- Backbone of a landing pod under a flying wing: it joins two wheels in line to the posts above.
- Datum: below the wing spar, aft positive; heights from the keel's top.
- Posts, 25.4 mm square, stand on it at ±200 mm, 36 mm each side of centre. A brace lands at -1,150. Bars 25.4 mm wide lie across its top at -540, -300 and ±85.
- Wheel plates clamp on both sides with M8 screws at -1,295, -1,205, 235 and 325. A tyre 85 mm wide runs between the rear pair; its top is 143 mm down.
- M6 battery rods come down at ±85; their nuts are fitted from below.
- Worst load: 1.9 kN upward at -1,250. The battery leaves no room for a diagonal between the posts.
- Twelve a year.

With no diagonal between the posts, the front wheel's load bends the keel there: 1.9 kN × 1.05 m = 2.0 kN m. A closed square tube suits this, since it also resists twist and gives flat faces for posts and wheel plates.

I choose 101.6 mm square. That sets the plates far enough apart for the 85 mm tyre and stays clear of its top. With a 2.1 mm wall the stress is 2.0 kN m / 27,200 mm³ = 73 MPa. Welding softens 6061 to a yield of about 105 MPa, and a 1.5 mm wall would reach 101.

The tube is sawn to 1,670 mm and drilled. Screws across a hollow tube would crush it, so the four cross holes are 16 mm and take spacer sleeves. At the battery rods the top wall has 6.6 mm holes. The bottom wall has 18 mm ones, so that nut and socket pass through and the nut bears under the top wall.

CAD program (build123d, mm):

```python
"""Keel. X runs aft from below the wing spar; z = 0 is the tube's axis, 50.8 mm below its top."""

from build123d import *

KEEL_W = 101.6
KEEL_H = 101.6
FRAME_WALL = 1.5
KEEL_WALL = 2.1  # the battery's bay has no diagonal, so the keel carries the front wheel as a beam
KEEL_FROM = -1320
KEEL_TO = 350
WHEELS = {"Front": (-1250, 200, 50), "Rear": (280, 260, 85)}  # place along X, diameter, width
FORK_PITCH = 90
TIE_Y = 85
PAYLOAD_Y = -420
PAYLOAD_PITCH = 240
SOCKET_WAY = 18
CRUSH_HOLE = 16


def bored(places, d, z0, z1, plane=Plane.XY):
    """Round bars from z0 to z1 at places on a plane, to be taken out of a piece."""
    return [Solid.make_cylinder(d / 2, z1 - z0, Plane(plane.from_local_coords((x, y, z0)), z_dir=plane.z_dir)) for x, y in places]


def box_tube(w, h, start, end, wall=FRAME_WALL):
    """A frame tube along X, w wide in y and h high in z."""
    with BuildPart() as piece:
        with BuildSketch(Plane.YZ.offset(start)):
            Rectangle(w, h)
            Rectangle(w - 2 * wall, h - 2 * wall, mode=Mode.SUBTRACT)
        extrude(amount=end - start)
    return piece.part


BEARER_STATIONS = [-TIE_Y, TIE_Y, PAYLOAD_Y - PAYLOAD_PITCH / 2, PAYLOAD_Y + PAYLOAD_PITCH / 2]
FORK_STATIONS = [y + side * FORK_PITCH / 2 for y, _, _ in WHEELS.values() for side in (-1, 1)]

with BuildPart() as keel:
    add(box_tube(KEEL_W, KEEL_H, KEEL_FROM, KEEL_TO, KEEL_WALL))
    add(bored([(x, 0) for x in BEARER_STATIONS[:2]], 6.6, -KEEL_H, KEEL_H), mode=Mode.SUBTRACT)
    add(bored([(x, 0) for x in BEARER_STATIONS[:2]], SOCKET_WAY, -KEEL_H, 0), mode=Mode.SUBTRACT)
    add(bored([(x, 0) for x in FORK_STATIONS], CRUSH_HOLE, -KEEL_W, KEEL_W, Plane.XZ), mode=Mode.SUBTRACT)

result = keel.part
```
